Inside a servo motor, a holding brake grips a disc of moulded lining; this part ties that disc to the shaft while letting it float along the axis. It sits on a 14 mm shaft seat, 11 mm long, against a shoulder, which is the datum. A 4 mm key, 10 mm long, stands 1.5 mm out of the shaft. The disc's bore occupies 6.8 to 11.1 mm from the shoulder. A steel plate with a 29 mm bore surrounds the hub, and another with a 15 mm bore begins at 11.5 mm. The brake holds up to 2.2 N m. At assembly the hub must find its way into the disc, from the shoulder's side. We make 50,000 motors a year, with one hub each.

Lining material is weak, so the torque is spread over twelve splines: 2.2 N m at about 11.3 mm radius is 195 N, or 16 N a spline. They reach 24 mm across, which passes the 29 mm plate.

Sintered steel suits the volume, because the press forms splines and keyway in one stroke and only the bore is sized afterwards. That asks for a shape without undercuts along the axis.

The keyway lies under a spline, with 3.3 mm of metal over its middle and about 1.5 mm at its corners. The key carries the torque, and retaining compound takes up the 0.03 mm of play on the shaft.

For this entry, the last 0.4 mm steps in by 0.2 mm and tapers by 0.4 mm more, on tips, flanks and roots alike. The hub is 11 mm long, the full seat, and stays 0.5 mm clear of the plate behind.

The model, in build123d:

```python
"""Brake hub."""

import math
from build123d import *

SPLINES = 12
SPLINE_ROOT = 10.4
SPLINE_TIP = 12.1
SPLINE_ROOT_W = 3.4
SPLINE_TIP_W = 2.2
SPLINE_LEAD = 0.4
HUB_BORE = 14
HUB_L = 11
HUB_LAND = 0.2
KEY_W = 4
HUB_KEYWAY_TO = 8.8


def turn(point, degrees):
    """The point turned about the origin; a corner radius behind it is kept."""
    c, s = math.cos(math.radians(degrees)), math.sin(math.radians(degrees))
    return (point[0] * c - point[1] * s, point[0] * s + point[1] * c, *point[2:])


def around(points, count, start=0):
    return [turn(p, start + 360 * k / count) for k in range(count) for p in points]


def outline(corners, plane=Plane.XY):
    """A closed sketch through corners (x, y) or (x, y, radius)."""
    with BuildSketch(plane) as sketch:
        with BuildLine():
            Polyline(*[c[:2] for c in corners], close=True)
        make_face()
        for radius in {c[2] for c in corners if len(c) > 2}:
            spots = [c[:2] for c in corners if c[2:] == (radius,)]
            fillet([v for v in sketch.vertices() if any(math.dist((v.X, v.Y), p) < 1e-4 for p in spots)], radius)
    return sketch.sketch


def spline_corners(play=0):
    root, tip = SPLINE_ROOT_W / 2 + play, SPLINE_TIP_W / 2 + play
    return around([(SPLINE_ROOT + play, -root, 0.4), (SPLINE_TIP + play, -tip, 0.4), (SPLINE_TIP + play, tip, 0.4), (SPLINE_ROOT + play, root, 0.4)], SPLINES)


def spline_loft(*levels):
    """The splines through sections, each given by its height and its play."""
    with BuildPart() as splines:
        loft([outline(spline_corners(play), Plane.XY.offset(z)) for z, play in levels], ruled=True)
    return splines.part


def hub_bore_sketch(bore):
    with BuildSketch() as sketch:
        Circle(bore / 2)
        with Locations((HUB_KEYWAY_TO / 2, 0)):
            RectangleRounded(HUB_KEYWAY_TO, KEY_W + 0.1, 0.2)
    return sketch.sketch


bore = HUB_BORE

with BuildPart() as hub:
    extrude(outline(spline_corners()), HUB_L - SPLINE_LEAD, dir=(0, 0, 1))
    add(spline_loft((HUB_L - SPLINE_LEAD, -HUB_LAND), (HUB_L, -HUB_LAND - SPLINE_LEAD)))  # tips, flanks and roots lead into the disc
    extrude(hub_bore_sketch(bore), HUB_L, mode=Mode.SUBTRACT)

result = hub.part
```
